One tooth's winding for a 36-tooth, 42-pole motor, please; 54,000 a year. The insulated tooth is 3.0 mm wide and 8.8 high with 0.6 mm corner radii, and is free for winding from radius 30.6 to 39.3 mm. The next tooth stands 10° away with the same coil on it.

Twelve coils in series make a phase, and three phases are joined in delta. Each tooth links 32 µWb with a winding factor of 0.933, and the motor must turn at about 100 rpm/V, which is 0.0955 V s/rad. Line current is 10.5 A continuous and 35 A for seconds, so keep resistance low. Both ends must leave on the base side. Expect heat, vibration and damp.

The speed constant sets the turns: 0.0955/(12 × 21 × 32 µWb × 0.933) = 12.7, so thirteen.

They must fit in 8.7 mm of tooth. Copper wire of 0.6 mm at a pitch of 0.645, which leaves room for enamel, takes 12.5 × 0.645 + 0.6 = 8.66 mm. Wire of 0.7 mm would need more than 9 mm. A second layer is no way out: at the root only 1.2 mm is open between neighbouring coils, and two more wires would fill it.

Winding runs once from root to tip. Both tails end on the base side, at opposite flanks. The wire bends at 0.9 mm on its centreline, following the rounded insulation. It is class 180 enamelled wire, needle-wound in place with all twelve coils of a phase unbroken, then varnished against vibration and damp.

CAD program (CadQuery, mm):

```python
"""Coil. One layer of wire from the root of the tooth to its tip, both tails toward the base."""

import cadquery as cq

TOOTH_W = 2.6
STACK_H = 8
SLOT_COAT = 0.2
END_COAT = 0.4
COAT_R = 0.6
WIRE_D, TURNS, WIRE_PITCH, COIL_X = 0.6, 13, 0.645, 30.9
COIL_SPAN = TOOTH_W + 2 * SLOT_COAT + WIRE_D
WIRE_RISE, WIRE_BEND_R = END_COAT + WIRE_D / 2, COAT_R + WIRE_D / 2

legs = [cq.Vector(COIL_X + k * WIRE_PITCH / 2, (-1) ** k * COIL_SPAN / 2, 0) for k in range(2 * TURNS)]
corners = [
    leg + cq.Vector(0, 0, -WIRE_RISE if k % 2 else STACK_H + WIRE_RISE)
    for k in range(len(legs) - 1)
    for leg in legs[k:k + 2]
]
wire = cq.Wire.makePolygon([legs[0], *corners, legs[-1]]).fillet(WIRE_BEND_R)
coil = (
    cq.Workplane("XY", origin=legs[0].toTuple())
    .circle(WIRE_D / 2)
    .sweep(cq.Workplane(obj=wire), transition="transformed")
)

result = coil
```
